Between a hob's knob and its gas valve sits the stem, 16,000 a year, in a warm, dry chassis. It is pushed 3 mm against a spring of up to 22 N and turned; the worst hand gives 3 N m.

Along its axis, z = 0 at the valve body's front face:
- spring, 10 mm outside, 1 mm wire, presses forward at z = 2
- the head slides in an 11.2 mm bore, and the cover leaves room for it up to z = 9
- a hardened pin, 3 x 8 mm, at z = 5.5, must stick out on one side to radius 9.8 and take the stops
- cover bore 8 mm, up to z = 17
- switch rotor at z = 18.5 to 22.5, with a D-shaped bore of 8.1 mm, its flat 3.1 mm from the axis, on the pin's side; the stem slides through it
- knob socket at z = 40 to 56, with a spring clip for an 8 mm D shaft, its flat also on the pin's side, so that the knob shows off when the pin is at off

With the knob off, a 3 mm screwdriver must pass right through to a screw behind.

Turning suits this shape, so I take free-cutting steel 11SMnPb30, cross drill and mill it, and zinc plate it.

The shaft is 7.9 mm, free in the cover's 8 mm bore. The 11 mm head behind it spans z = 2 to 8.5: the spring bears on its rear face, and it guides itself in the 11.2 mm bore.

A 3.5 mm hole runs the full length for the screwdriver. That decides how the pin is held: it is pressed into one wall of the head only, in a 2.98 mm hole, and stops short of the middle. From radius 1.8 its 8 mm length reaches 9.8.

One flat, 3 mm from the axis on the pin's side, runs from z = 18 to the front end. It turns the switch's rotor and takes the knob's clip. Above the hole 1.25 mm of steel remains there. The hollow round shaft sees 3,000 / 93 mm³ = 32 MPa in torsion, so the flat can afford to raise that. The front end is chamfered for the clip.

CAD program (CadQuery, mm):

```python
"""Valve stem. Hollow for the screwdriver; the drive pin stands in one wall of its head."""

from math import radians, tan
import cadquery as cq

KNOB_GAP = 7.5
HUB_Z = 2.5
SOCKET = 16
VALVE_Y = 30
STEM_D = 7.9
STEM_FLAT = 3
FLAT_Z = 18
STEM_HOLLOW = 3.5
STEM_Z, STEM_HEAD_D, STEM_HEAD_Z, STEM_L = 2, 11, 8.5, VALVE_Y + KNOB_GAP + HUB_Z + SOCKET
PIN_HOLE = 2.98
PIN_Z = 5.5


def slope(angle):
    return tan(radians(angle))


r, head, hollow = STEM_D / 2, STEM_HEAD_D / 2, STEM_HOLLOW / 2
stem = (
    cq.Workplane("XZ")
    .polyline([(hollow, STEM_Z), (head, STEM_Z), (head, STEM_HEAD_Z), (r, STEM_HEAD_Z), (r, STEM_L - 0.5), (r - 0.5, STEM_L),
               (hollow + 0.4, STEM_L), (hollow, STEM_L - 0.4 / slope(30))])
    .close()
    .revolve(360, (0, 0, 0), (0, 1, 0))
)
flat = cq.Workplane("XY", origin=(0, STEM_FLAT, FLAT_Z)).box(STEM_D, STEM_D, STEM_L, centered=(True, False, False))
pin_hole = cq.Workplane("XZ", origin=(0, 0, PIN_Z)).circle(PIN_HOLE / 2).extrude(-STEM_HEAD_D)

result = stem.cut(flat).cut(pin_hole)
```
